Background: a 1500 rpm motor drives a cart's reducer through a jaw coupling. This shaft takes the torque in and passes it to the first gear. Positions run from the housing's joint, positive toward the motor.

- Bearings 20 x 47 x 14 sit with their inner faces at -66 and +66; their shoulders need a flat at least 26 across.
- The gear has 84 teeth, module 1.5, 20° pressure angle, from 36 to 56, on an axis 76.5 away.
- A seal's lip runs on 20 diameter between 89 and 96, and is pushed on from the motor's end.
- The coupling hub, bored 19 with a 6 mm keyway, covers 107 to 132.
- Torque: 7.6 N m steady, 16 N m when the brake falls in, both ways.
- 60 a year.

A centre distance of 76.5 with an 84-tooth gear leaves 18 teeth for the pinion. Its root is only 23.25 across, too small to bore for a 20 mm shaft, so the teeth are cut into the shaft itself. The steel is 16MnCr5: turned, hobbed, case-hardened, then ground on its seats.

The teeth run from 34 to 58, 2 past the gear on each side. Behind them a neck of 23, below the roots, gives the hob 18 to run out. On the motor side the shoulder is only 8 long, so the tooth gaps run on through it, and the bearing there rests partly on the teeth's ends.

Both bearing shoulders are 27, with 0.5 chamfers that leave the 26 flat. A 20° lead-in from 19 to 20 protects the seal's lip.

At 16 N m the teeth push with 1.26 kN, which bends the neck at about 21 MPa. The 18 long key bears 56 MPa.

The model, in CadQuery:

```python
"""Input shaft."""

import math
import cadquery as cq

KEYS = {19: (6, 6, 3.5, 2.8)}  # DIN 6885 by shaft: width, height, depth in the shaft, depth in the hub
INPUT_BEARING = (20, 47, 14)  # 6204; above the oil, so sealed and greased
INPUT_SEAL = (20, 35, 7)  # DIN 3760
K6 = 0.01
H6 = 0.01
LEAD, CENTRE_DEPTH = 1, 6  # lead-in chamfers; 60 degree centre holes
PINION_TEETH, BACKLASH, PRESSURE_ANGLE = 18, 0.1, 20
MODULE = 1.5
ROOM = 66
CASE_FACE = 100
PINION_Z = (34, 58)
PINION_D = MODULE * (PINION_TEETH + 2)
INPUT_SHOULDER, SHOULDER_EDGE = 27, 0.5  # its flat reaches 26: the abutment of 6204
HOB_RUN, INPUT_NECK = 18, 23  # a neck under the teeth's roots lets the hob run out
JAW_BORE = 19
JAW_HUB = 25
JAW_Z = CASE_FACE + 7
INPUT_SHAFT = [(INPUT_BEARING[0] + K6, -ROOM - INPUT_BEARING[2]), (INPUT_SHOULDER, -ROOM), (INPUT_NECK, PINION_Z[0] - HOB_RUN), (PINION_D, PINION_Z[0]),
               (INPUT_SHOULDER, PINION_Z[1]), (INPUT_BEARING[0] + K6, ROOM), (JAW_BORE - H6, JAW_Z), (0, JAW_Z + JAW_HUB)]
TEETH_Z = (PINION_Z[0], ROOM)  # the input pinion's gaps run on through the shoulder beside it
STEP_EDGES = {(JAW_BORE, INPUT_SEAL[0]): (0.51, 1.4), (INPUT_NECK, INPUT_SHOULDER): (2, 4),
              (INPUT_BEARING[0], INPUT_SHOULDER): (SHOULDER_EDGE, SHOULDER_EDGE)}
INPUT_KEY = (JAW_BORE, 18, JAW_Z + JAW_HUB / 2)


def polar(r, angle):
    return r * math.cos(math.radians(angle)), r * math.sin(math.radians(angle))


def shaft_edge(steps):
    """The outside of a stepped shaft as (radius, z), with a chamfer on each outer corner."""
    points = []
    for before, (d, z) in zip([0] + [d for d, z in steps], steps):
        c = abs(d - before) / 2 if abs(d - before) < 2 else min(LEAD, abs(d - before) / 5)
        c, long = STEP_EDGES.get((round(min(d, before)), round(max(d, before))), (c, c))
        points += [(before / 2, z), (d / 2 - c, z), (d / 2, z + long)] if d > before else [(before / 2, z - long), (before / 2 - c, z), (d / 2, z)]
    return [p for p, last in zip(points, [(-1, 0), *points]) if math.dist(p, last) > 0.001]


def turn_shaft(steps):
    """A stepped shaft with a centre hole in each end."""
    low, high, mouth = steps[0][1], steps[-1][1], CENTRE_DEPTH * math.tan(math.radians(30))
    points = [(0, low + CENTRE_DEPTH), (mouth, low), *shaft_edge(steps)[1:-1], (mouth, high), (0, high - CENTRE_DEPTH)]
    return cq.Workplane("XZ").polyline(points).close().revolve(360, (0, 0, 0), (0, 1, 0))


def keyseat(key):
    shaft, length, middle = key
    width, height, depth, _ = KEYS[shaft]
    return cq.Workplane("YZ", origin=(shaft / 2 - depth, 0, middle)).slot2D(length, width, 90).extrude(height)


def tooth_gap(module, teeth, z0, z1):
    """The gap between two involute teeth; a tooth stands on +X."""
    pitch, alpha = module * teeth / 2, math.radians(PRESSURE_ANGLE)
    base, root, past = pitch * math.cos(alpha), pitch - 1.25 * module, pitch + 1.3 * module

    def flank(r):
        a = math.acos(min(base / r, 1))
        return math.degrees((math.pi * module - BACKLASH * 2) / (4 * pitch) + math.tan(alpha) - alpha - math.tan(a) + a)

    radii = [base + (past - base) * f for f in (0, 0.1, 0.3, 0.6, 1)]
    near, far = [polar(r, flank(r)) for r in radii], [polar(r, 360 / teeth - flank(r)) for r in radii]
    feet = polar(root, flank(base)), polar(root, 360 / teeth - flank(base))
    return (
        cq.Workplane("XY", origin=(0, 0, z0))
        .moveTo(*near[0])
        .spline(near[1:], includeCurrent=True)
        .lineTo(*far[-1])
        .spline(far[-2::-1], includeCurrent=True)
        .lineTo(*feet[1])
        .lineTo(*feet[0])
        .close()
        .extrude(z1 - z0)
    )


result = turn_shaft(INPUT_SHAFT).cut(keyseat(INPUT_KEY))

gap = tooth_gap(MODULE, PINION_TEETH, *TEETH_Z)
for k in range(PINION_TEETH):
    result = result.cut(gap.rotate((0, 0, 0), (0, 0, 1), 360 * k / PINION_TEETH))
```
